In a battery drone, the two main battery sockets must not load the circuit board beneath them when their plugs are pushed in or pulled out by hand; allow 100 N on either. The board measures 64 x 116 mm, and four M3 pillars on it, at (±27, ±53) from its middle, end 40 mm above it; their studs pass through the board into standoffs on the machine's floor. The sockets sit at (3, ±23), each with a 35 x 42 mm flange that rests on the support, a 16 x 38 mm body that reaches down through it and M3 screw threads 14 mm to either side in x. Drips from the battery opening above should not fall on the board. One is needed per machine, 300 a year.

A flat plate on the four pillars takes the plug forces past the board. It has the board's own outline, 64 x 116 mm, so it also serves as a roof; the sockets' flanges cover its two windows.

The weakest section runs through a window and its two screw holes, where 40 mm of width remain. With 100 N on one socket and 106 mm between the pillars, the moment there is 100 x 30 x 76 / 106 = 2,150 N mm. In 2 mm sheet that makes 80 MPa, well inside what 6061-T6 stands.

The windows are 17 x 39 mm, half a millimetre clear of the socket all round. Everything is a through cut, so the plate is laser-cut in one go, tumbled to take off the edges and anodised.

CAD program (OpenSCAD, mm):

```openscad
// Socket plate. Takes the push and pull of the battery plugs, and is the board's roof.

$fn = 96;

SIDES = [-1, 1];
CLEAR_M3 = 3.4;  // clearance hole, ISO 273 medium

function corners(x, y) = [for (a = SIDES, b = SIDES) [a * x, b * y]];

BOARD = [64, 116];
BOARD_CORNER = 4;
BOARD_HOLES = corners(27, 53);
SOCKET_PLATE_T = 2;
MAIN_NOSE = [16, 38];
MAIN_WINDOW = [MAIN_NOSE[0] + 1, MAIN_NOSE[1] + 1];
MAIN_WINDOW_CORNER = 2;
BATTERY_SOCKETS = [for (s = SIDES) [3, s * 23]];
BATTERY_SCREWS = [for (s = SIDES) [s * 14, 0]];

module rounded_rectangle(size, r) {
    offset(r = r)
        square([size[0] - 2 * r, size[1] - 2 * r], center = true);
}

module plate() {
    linear_extrude(height = SOCKET_PLATE_T)
        difference() {
            rounded_rectangle(BOARD, BOARD_CORNER);
            for (p = BOARD_HOLES)
                translate(p) circle(d = CLEAR_M3);
            for (p = BATTERY_SOCKETS)
                translate(p) {
                    rounded_rectangle(MAIN_WINDOW, MAIN_WINDOW_CORNER);
                    for (q = BATTERY_SCREWS)
                        translate(q) circle(d = CLEAR_M3);
                }
        }
}

plate();
```
